On a welding robot, a 6 kg wire feeder rides behind the elbow casting. This part carries it. We need 1,500 a year.

Datum: the centre of the elbow's mounting pad, on its flat top face.

- Pad: four M8 threads, 30 mm along the arm by 36 across, centred on the datum. The pad ends 26 behind it.
- Below the pad lies a barrel of radius 78; its axis runs across the arm, 32 ahead of the datum and 82 below.
- Feeder: four M8 threads in its floor, 140 along by 36 across, centred 146 behind the datum. Its floor is 220 by 134.
- The feeder stands on a 2 mm insulating mat whose underside must lie 6 above the pad.
- Insulating bushes enter from below: shank 10.8, collar 20 across.
- Load: 300 N in any direction, reversing, at the feeder's centre, 76 above the mat's underside.
- Behind and beside, stay within the feeder's floor outline.
- Spatter and grinding dust.

The feeder hangs well behind its pad, so bending at the pad's rear edge decides this part. The mat lies 6 mm above the pad, so one flat 6 mm plate can run straight from pad to feeder.

At the edge the levers are 120 mm back and 79 up from the plate's middle, 144 together: 300 N × 0.144 m = 43 N m. The tongue there is 64 wide, with 64 × 6² / 6 = 384 mm³, so it sees about 110 MPa. S355 leaves a factor of three to yield, as the load reverses.

Behind the tongue the plate widens to 102, and both sides are bent down into a channel 34 deep, which stiffens the 200 mm under the feeder. These ribs stop 48 behind the datum, 18 clear of the barrel at their lower edge. The tongue is narrower than the 70 mm flat between the bends, so it doesn't run into them.

The tongue meets the channel in two inner corners. The levers there are 98 and 79 mm, 126 together, so it still sees 38 N m and 98 MPa each way. A square corner would more than double that locally, past the 200 MPa or so that S355 bears in reversal, and could start a crack. So both corners have a radius of 10, which leaves about 1.6 times, or 160 MPa. A radius of 3 would fit on the flat beside the tongue, but still doubles the stress; the radius of 10 is cut in the blank and runs 7 mm on into each bend.

Laser cutting and two bends make it from one blank, without welds. Holes are 9 for the pad's screws and 11 for the bushes. Tumbling breaks the edges; zinc plating resists rust.

CAD program (build123d, mm):

```python
"""Feeder bracket: a channel under the feeder, with a tongue on the feeder pad.

x points forward along the arm, y to its left, z up. The origin is on the barrel's axis; the brief's datum is at (-32, 17, 82).
"""

from build123d import *

def grid(across, along, centre=(0, 0)):
    """The corners of a rectangle, anticlockwise."""
    return [(centre[0] + i * across / 2, centre[1] + j * along / 2) for i, j in ((1, 1), (-1, 1), (-1, -1), (1, -1))]


CLEAR = {3: 3.4, 4: 4.5, 5: 5.5, 6: 6.6, 8: 9, 10: 11, 16: 18}
FEEDER_PAD_Z, FEEDER_PAD_AT = 82, (-32, 17)
FEEDER_PAD_SCREWS = grid(30, 36, FEEDER_PAD_AT)
FEEDER_AT = (-178, 17)
SHELF_T = 6
SHELF_ENDS, SHELF_WIDE, SHELF_RIB, SHELF_TONGUE, SHELF_BEND = (-280, -80, -6), 102, 34, 64, 10
SHELF_CORNER = 10  # radius where the tongue meets the channel, against cracks
FEEDER_SCREWS = grid(140, 36, FEEDER_AT)
WAYS = {"+X": (1, 0, 0), "-X": (-1, 0, 0), "+Y": (0, 1, 0), "-Y": (0, -1, 0), "+Z": (0, 0, 1), "-Z": (0, 0, -1)}


def spot(way, level, point=(0, 0), turn=0):
    """A place on the face that looks that way at that level; point holds the other two coordinates."""
    k = "XYZ".index(way[1])
    origin = [*point[:k], level, *point[k:]]
    return Plane(origin, x_dir=(0, 1, 0) if way[1] == "X" else (1, 0, 0), z_dir=WAYS[way]).location * Rot(0, 0, turn)


def spots(way, level, points=((0, 0),)):
    return [spot(way, level, point) for point in points]


(back, ribs_end, front), y, t = SHELF_ENDS, FEEDER_AT[1], SHELF_T
top = FEEDER_PAD_Z + t
with BuildPart() as bracket:
    with BuildSketch(Plane.YZ.offset(back)):
        with Locations((y, top - SHELF_RIB)):
            RectangleRounded(SHELF_WIDE, 2 * SHELF_RIB, SHELF_BEND + t)
            RectangleRounded(SHELF_WIDE - 2 * t, 2 * (SHELF_RIB - t), SHELF_BEND, mode=Mode.SUBTRACT)
            Rectangle(SHELF_WIDE, SHELF_RIB, align=(Align.CENTER, Align.MAX), mode=Mode.SUBTRACT)
    extrude(amount=front - back)
    with BuildSketch(Plane.XY):  # cut away on both sides of the tongue; one rounded corner of each cut leaves the radius
        with Locations((front, y - SHELF_TONGUE), (front, y + SHELF_TONGUE)):
            RectangleRounded(2 * (front - ribs_end), SHELF_TONGUE, SHELF_CORNER)
    extrude(amount=top + 1, mode=Mode.SUBTRACT)
    fillet(bracket.edges().filter_by(Axis.Z).group_by(Axis.X)[-1], 8)  # the tongue's front corners
    with Locations(*spots("+Z", top, FEEDER_PAD_SCREWS)):
        Hole(CLEAR[8] / 2, t)
    with Locations(*spots("+Z", top, FEEDER_SCREWS)):
        Hole(CLEAR[10] / 2, t)

result = bracket.part
```
